- One of three rollers that squeeze a fine tube in a small peristaltic pump head; each unit has two such heads.
- Turns freely on a fixed stainless pin, 2 mm in diameter, at radius 6.15 from the rotor's axis.
- Sits between two carrier faces 8 mm apart. The carrier's core has a radius of 3.3 and its rim 8.5; the roller must reach past the rim.
- The track has a radius of 9.85, and the gap between it and the roller should be 1.2 to close the tube.
- About 23 N from a tight tube, 35 N at the very most, for about a third of each turn, at a rotor speed of 300 rpm.
- No lubricant, because it works beside a tube that must stay clean.
- 600 a year.

The gap settles the diameter: 2 × (9.85 − 1.2 − 6.15) = 5 mm. That clears the core by 0.35 mm and stands 0.15 mm past the carrier's rim.

What remains to choose is the bearing. Acetal runs dry on stainless steel, so the roller can be its own bush. Rolling on the tube it turns about 8.65 / 2.5 = 3.5 times per rotor turn, which gives 0.11 m/s at the pin. The pressure is 23 / (2 × 7.6) = 1.5 MPa. Their product, about 0.16 MPa m/s (0.25 at 35 N), acts for only a third of each turn, so I leave out a separate bush; it would also thin a wall that is under 1.5 mm.

It is turned from bar, 7.6 long for 0.4 mm of end play. The bore is 2.08 mm, so that it stays free on the pin. Chamfers of 0.3 mm keep the rims from cutting into the tube.

CAD program (CadQuery, mm):

```python
"""Small roller."""

import cadquery as cq

SMALL_PIN = 2
SMALL_ROLLER_D = 5
CARRIER_GAP = 8


def turned(*points):
    """Revolves a half section (radius, z) about Z."""
    return cq.Workplane("XZ").polyline(points).close().revolve(360, (0, 0), (0, 1))


ROLLER_PLAY = 0.4
SMALL_ROLLER_BORE = SMALL_PIN + 0.08
d = SMALL_ROLLER_D
hole = SMALL_ROLLER_BORE
length = CARRIER_GAP - ROLLER_PLAY

r, b = d / 2, hole / 2
result = turned((b, 0), (r - 0.3, 0), (r, 0.3), (r, length - 0.3), (r - 0.3, length), (b, length))
```
